Cartons and boards run on this part of an unpowered conveyor roller. 45,000 a year.

- A flanged ball bearing goes in each end. Its body is 29.6 mm in diameter; its flange is 31 mm across and 2.5 mm thick. Directly behind the flange the body narrows by 0.5 mm in radius over 3 mm.
- The flanges' outer faces are 320 mm apart.
- The bearings must not work loose or turn in the part.
- Neighbouring rollers close to 45 mm between centres and must not touch.
- Load: up to 490 N, when a heavy carton leaves over the end roller; at worst in the middle.
- Indoors; the surface is rubbed by every carton.

Stock steel tube, 32 mm in diameter with a 1.2 mm wall, has the 29.6 mm bore the bearings need, so nothing has to be bored out. It leaves 13 mm between rollers when they are closed up. Length is 320 less two flanges: 315 mm.

Stress does not decide the wall. 490 N in the middle bends the tube by 38.6 N m; on 862 mm³ that is 45 MPa, and S235 is plenty. The thin wall does help to hold the bearings: the last 3 mm of each end is swaged inward by 0.5 mm into the narrow part of the bearing. That needs no screws, glue or machined seat.

The tube is sawn with clean, square ends and zinc-plated before the bearings go in. Paint would wear off under the cartons.

The part in OpenSCAD (millimetres):

```openscad
// Roller shell.

$fn = 96;

roller_d = 32;
roller_length = 320;
roller_wall = 1.2;
rim_t = 2.5;
waist = 0.5;
waist_long = 3;
shell_length = roller_length - 2 * rim_t;

r = roller_d / 2;
bore = roller_d / 2 - roller_wall;
end = shell_length / 2;

module shell() {
    rotate_extrude()
        polygon([
            [r, -end + waist_long],
            [r, end - waist_long],
            [r - waist, end],
            [bore - waist, end],
            [bore, end - waist_long],
            [bore, -end + waist_long],
            [bore - waist, -end],
            [r - waist, -end],
        ]);
}

shell();
```
